A soldered board behind a drive receptacle needs holding and insulating before a soft cover goes on. Datum: mating face y = 0, middle of the drive's tongue z = 0.
- Board: 36 × 1.6 mm, y = 9.2 to 20.7, with a half-round notch of 0.6 mm radius in each side. Contact tails lie on both faces, up to z = 2.33.
- In front: an insulator flange, 40.4 × 5.8 mm, ending at y = 9.2, with ears at the board's corners to y = 11.2. Resin already closes its openings.
- Wires toward +y: nine pairs, 1.2 mm across, at z = -1.1, with three 0.6 mm wires between them; five 2.0 mm wires at z = 1.3.
- The cover is 42.6 × 7.8 mm outside, centred at z = 0.575, and its sides end at y = 25. It needs walls of 0.8 mm or more.
- Fast pairs run on the board, so low loss matters.
- The connector comes off its drive at 7 to 10 N.
- UL 94 V-0; 100,000 a year.

Polypropylene suits the signals, since its permittivity and loss are low, and it comes in a V-0 grade. I mould it directly round the soldered board, with two plates that shut on the wires.

The block is 39 mm wide and 5.4 high, centred with the cover, and runs from the flange to y = 24. That leaves the cover 1.2 mm above and below and at least 1.0 mm behind. Inside, about 0.4 mm of plastic lies under the pairs and nearly 1 mm over the thick wires.

Behind the board it grips 3.3 mm of every wire, so a pull reaches the plastic before the solder. It also fills the two notches in the board's sides, which locks the board lengthwise. The rear corners are rounded to 1 mm and the long edges to 0.4, so the cover has no sharp corner to tear at.

The model, in CadQuery:

```python
"""Inner mould."""

from math import atan2, cos, sin, tan
import cadquery as cq

INSERT_R = 0.4  # on edges that are moulded over
FACE_H = 4.6
KEY_X = 5.08
KEY_W = 5.8
KEY_RISE = 1.15
FLANGE_Y, FLANGE_END, FLANGE_H = 7.2, 9.2, FACE_H + KEY_RISE + 0.05
EAR_X = 17.1
EAR_END = 11.2
MID_Z = KEY_RISE / 2  # the middle of flange, inner mould and cover
WIDE_PITCH, FINE_PITCH, S1_X, E7_X = 1.27, 0.8, 15.88, 15.48
S_XS = [S1_X - i * WIDE_PITCH for i in range(7)]
P_XS = [-S1_X + (14 - i) * WIDE_PITCH for i in range(15)]
KEY_XS = [KEY_X + (2.5 - i) * FINE_PITCH for i in range(6)]
FINE_XS = [E7_X - i * FINE_PITCH for i in range(40)]
STRIP_T, BEND_R = 0.3, 0.9
WIDE, FINE = 0.55, 0.3  # a contact's width at its tail
FIRST_PINS, FIRST_LEAD = (4, 12), 0.5  # grounds P4 and P12 stand further forward and make first
CRANK_Y, CRANK_L, FLARE_Y, FLARE_H, TAIL_END = 9.8, 0.9, 12.1, 0.25, 12.65  # the tails' flared ends lead the board in
BOARD_W, BOARD_L, BOARD_T, BOARD_NOTCH_R = 36, 11.5, 1.6, 0.6  # ordered 0.1 thicker or thinner at most
SOLDER_T = 0.075  # under each tail
TAIL_Z = BOARD_T / 2 + SOLDER_T + STRIP_T / 2
BEAD_L, BEAD_H = 0.8, 0.7
INNER_W, INNER_H, INNER_END = 39, 5.4, 24
PAIR_D = 1.2
SIDE_D = 0.6
POWER_D = 2
WIRE_PAD_L, WIRE_PAD_EDGE = 2, 0.5  # solder pads, and their distance from a board's rear edge
PAIR_PITCH, POWER_PITCH = 3 * FINE_PITCH, 2.3
PAIR_XS = [E7_X - FINE_PITCH / 2 - i * PAIR_PITCH for i in range(9)]  # clock, then out and back for each lane
SIDE_GAPS = [x + PAIR_PITCH / 2 for x in PAIR_XS[5:2:-1]]  # the sidebands leave between the pairs
SIDE_XS = [x - 0.7 for x in SIDE_GAPS]  # their pads
POWER_XS = [-15.4 + i * POWER_PITCH for i in range(5)]  # orange, yellow, black, red, black

PAIR_Z, POWER_Z = -BOARD_T / 2 - PAIR_D / 4, BOARD_T / 2 + POWER_D / 4
DATA_WIRES = [*((PAIR_D, (x, PAIR_Z), (x, PAIR_Z)) for x in PAIR_XS),
              *((SIDE_D, (x, BOARD_T / 2 + SIDE_D / 4), (gap, PAIR_Z)) for x, gap in zip(SIDE_XS, SIDE_GAPS))]
FEED_WIRES = [(POWER_D, (x, POWER_Z), (x, POWER_Z)) for x in POWER_XS]
DRIVE_WIRES = DATA_WIRES + FEED_WIRES
BOARD_END = FLANGE_END + BOARD_L


def bare_end(d, pad):
    """A wire's bare end on its solder pad."""
    return (
        cq.Workplane("XZ", origin=(pad[0], BOARD_END, pad[1]))
        .rect(0.7 * d, d / 2)
        .extrude(WIRE_PAD_EDGE + WIRE_PAD_L)
        .val()
    )


def insulated_end(d, pad, leaves):
    """A wire's insulation from the board's edge on."""
    rings = [
        cq.Wire.makeCircle(d / 2, cq.Vector(x, y, z), cq.Vector(0, 1, 0))
        for y, (x, z) in ((BOARD_END, pad), (INNER_END, leaves))
    ]
    return cq.Solid.makeLoft(rings, True)


def soldered_tail(width, rise=0):
    """A contact's tail with its solder; a raised contact has a cranked tail."""
    half = STRIP_T / 2
    flare = atan2(FLARE_H, TAIL_END - FLARE_Y)
    inside, outside = BEND_R, BEND_R + STRIP_T

    # bends from front to rear: y, z, shift of the upper corner, radius above and below
    bends = [(FLARE_Y, TAIL_Z, -half * tan(flare / 2), inside, outside)]
    if rise:
        shift = half * tan(atan2(rise, CRANK_L) / 2)
        bends = [
            (CRANK_Y, TAIL_Z + rise, shift, outside, inside),
            (CRANK_Y + CRANK_L, TAIL_Z, shift, inside, outside),
            *bends,
        ]
    upper = [(y + shift, z + half) for y, z, shift, _, _ in bends]
    lower = [(y - shift, z - half) for y, z, shift, _, _ in bends]
    tip_y, tip_z = half * sin(flare), half * cos(flare)

    strip = (
        cq.Workplane("YZ")
        .polyline([
            (FLANGE_Y, TAIL_Z + rise + half),
            *upper,
            (TAIL_END - tip_y, TAIL_Z + FLARE_H + tip_z),
            (TAIL_END + tip_y, TAIL_Z + FLARE_H - tip_z),
            *reversed(lower),
            (FLANGE_Y, TAIL_Z + rise - half),
        ])
        .close()
        .extrude(width / 2, both=True)
    )
    for top, bottom, (_, _, _, r_above, r_below) in zip(upper, lower, bends):
        for (y, z), radius in ((top, r_above), (bottom, r_below)):
            strip = strip.edges(cq.selectors.NearestToPointSelector((0, y, z))).fillet(radius)

    solder = (
        cq.Workplane("YZ")
        .polyline([
            (FLANGE_END + BEAD_L, BOARD_T / 2),
            (TAIL_END, BOARD_T / 2),
            (TAIL_END, TAIL_Z + FLARE_H),
            (FLARE_Y, TAIL_Z),
            (FLANGE_END + BEAD_L, TAIL_Z),
        ])
        .close()
        .extrude(width / 2, both=True)
    )
    return strip.union(solder).val()


WIDE_PLACES = [*(cq.Location((x, 0, 0)) for x in S_XS),
               *(cq.Location((x, -FIRST_LEAD if n in FIRST_PINS else 0, 0)) for n, x in enumerate(P_XS, 1))]
KEY_PLACES = [cq.Location((x, 0, 0)) for x in KEY_XS]
FINE_PLACES = [cq.Location((x, 0, 0), (0, 1, 0), 180) for x in FINE_XS]
ROWS = [(WIDE_PLACES, WIDE, 0), (KEY_PLACES, FINE, KEY_RISE), (FINE_PLACES, FINE, 0)]

inner = (
    cq.Workplane("XY", origin=(0, FLANGE_END, MID_Z))
    .box(INNER_W, INNER_END - FLANGE_END, INNER_H, centered=(True, False, True))
    .edges("|Z and >Y")
    .fillet(1)
    .faces("|Z")
    .edges("not <Y")
    .fillet(INSERT_R)
)

# The drive insulator's ears
ear = (
    cq.Workplane("XY", origin=(EAR_X, FLANGE_END, MID_Z))
    .box(INNER_W / 2 - EAR_X + 1, EAR_END - FLANGE_END, FLANGE_H, centered=(False, False, True))
    .edges("|Z and <X and >Y")
    .fillet(INSERT_R / 2)
)
inner = inner.cut(ear).cut(ear.mirror("YZ"))

# Resin in the corner between flange and board: it shuts the contacts' passages against the inner mould's melt.
bead_z = (BOARD_T + BEAD_H) / 2
beads = (
    cq.Workplane("XZ", origin=(0, FLANGE_END, 0))
    .pushPoints([(0, bead_z), (0, -bead_z)])
    .rect(2 * EAR_X, BEAD_H)
    .extrude(-BEAD_L)
)
key_bead = (
    cq.Workplane("XZ", origin=(KEY_X, FLANGE_END, bead_z + KEY_RISE / 2))
    .rect(KEY_W, BEAD_H + KEY_RISE)
    .extrude(-BEAD_L)
)
inner = inner.cut(beads.union(key_bead))

# What the inner mould closes round: board, contacts, solder and wire ends.
notches = (
    cq.Workplane("XY", origin=(0, FLANGE_END, 0))
    .pushPoints([(BOARD_W / 2, BOARD_L / 2), (-BOARD_W / 2, BOARD_L / 2)])
    .circle(BOARD_NOTCH_R)
    .extrude(BOARD_T, both=True)
)
board = (
    cq.Workplane("XY", origin=(0, FLANGE_END, 0))
    .box(BOARD_W, BOARD_L, BOARD_T, centered=(True, False, True))
    .cut(notches)
)
inner = inner.cut(board)

for places, width, rise in ROWS:
    tail = soldered_tail(width, rise)
    inner = inner.cut(cq.Compound.makeCompound([tail.moved(place) for place in places]))

inner = inner.cut(cq.Compound.makeCompound([bare_end(d, pad) for d, pad, _ in DRIVE_WIRES]))
inner = inner.cut(cq.Compound.makeCompound([insulated_end(*wire) for wire in DRIVE_WIRES]))

result = inner
```
